This is the back, top and bottom of a sealed enclosure for 5.5 kg of switchgear that gives off 80 W, in a machine's base compartment; five a year. From the middle of the back's inner face, M5 threads in the frame hold it at x ±270, y ±230. It enters through a door opening 662 wide, and has room from y −390 to 315. Two DIN rails take M4 screws at x −280 and 100, y 140 and −120; three drives take M4 at x 140, 200 and 260, y 37 and 203. The box is earthed by a wire to an M6 weld stud on the back's inner face, at x 160, y −170. With plugs the gear stands 142 off the back. M25 glands lie 47 in front of it, on top at x −230, −40, 10, 60 and 200, below at −235, −185 and 66. Separate side plates close the ends at x ±315. The lid, with a 6 mm foam strip, stands on metal pillars screwed on at x ±295, y ±265, and is earthed through them.

One strip of 1.5 mm DC01, laser cut and folded twice, makes back, top and bottom without a seam behind the gear. It is powder coated after the sides and the earth stud are welded on. The stud is masked, so that the wire's lug meets bare metal; it needs no hole, and the program leaves it out. The back's inner face is masked too where the four pillars stand, 12 mm across, as the lid has its earth through them.

The strip is 627 wide, so that the 1.5 mm sides bring the box to 630, which passes the 662 opening. It is 570 high. Depth is 185: the gear takes 142, and 43 is left for cables to bend in front of the plugs. The front edges stay plain and straight, as they press into the lid's foam.

Closed, the box has about 1.2 m² of surface. At 5.5 W/m²K it sheds 80 W with a rise of 12 K, so it needs no vents.

The M4 points have 6.1 mm holes for rivet nuts, since 1.5 mm holds only two threads. The eight gland holes are 25.3 mm.

The part in OpenSCAD (millimetres):

```openscad
// Control box. Back, top and bottom; the gear stands on the back, and the front edges press into the lid's seal.

$fn = 96;
eps = 0.01;

DEPTH = 750;
SKIN = 1.5;
TUBE = 40;
GLAND_HOLE = 25.3;
GLAND_Y = 660;
BOX_Y = DEPTH - SKIN - TUBE - SKIN;
PANEL_SCREWS = [for (y = [-230, 230], x = [-270, 270]) [x, y]];
BOX_W = 630;
BOX_H = 570;
BOX_D = 185;
PILLARS = [for (y = [-265, 265], x = [-295, 295]) [x, y]];
TOP_GLAND_XS = [-230, -40, 10, 60, 200];  // stop and pendant, three for signals, motors
BOTTOM_GLAND_XS = [-235, -185, 66];  // mains, fans, earth
DIN_X = -90;
DIN_YS = [140, -120];
DIN_PITCH = 380;
SERVO_DRIVES = [[140, 120], [200, 120], [260, 120]];
DRIVE_PITCH = 166;
CLEAR_M6 = 6.6;
RIVET_NUT_HOLE_M4 = 6.1;
BEND = SKIN;  // inside radius

DIN_SCREWS = [for (y = DIN_YS, side = [-1, 1]) [DIN_X + side * DIN_PITCH / 2, y]];
DRIVE_SCREWS = [for (p = SERVO_DRIVES, side = [-1, 1]) [p.x, p.y + side * DRIVE_PITCH / 2]];


// A hole through the skin, down from z = 0.
module drill(d) {
    translate([0, 0, -SKIN - eps])
        cylinder(d = d, h = SKIN + 2 * eps);
}

// A block with its two lower corners rounded about the centres of the bends.
module bent_outline(r, top) {
    bend_y = BOX_H / 2 - SKIN - BEND;
    hull() {
        for (side = [-1, 1])
            translate([side * bend_y, BEND])
                circle(r);
        translate([-bend_y - r, top - 1])
            square([2 * (bend_y + r), 1]);
    }
}

// The section of folded sheet.
module folded() {
    difference() {
        bent_outline(BEND + SKIN, BOX_D);
        bent_outline(BEND, BOX_D + eps);
    }
}

module glands(side, xs) {
    for (x = xs)
        translate([x, side * BOX_H / 2, BOX_Y - GLAND_Y])
            rotate([-side * 90, 0, 0])
                drill(GLAND_HOLE);
}

difference() {
    rotate([90, 0, 90])
        linear_extrude(height = BOX_W - 2 * SKIN, center = true)
            folded();

    for (p = concat(PANEL_SCREWS, PILLARS))
        translate(p) drill(CLEAR_M6);
    for (p = concat(DIN_SCREWS, DRIVE_SCREWS))
        translate(p) drill(RIVET_NUT_HOLE_M4);

    glands(1, TOP_GLAND_XS);
    glands(-1, BOTTOM_GLAND_XS);
}
```
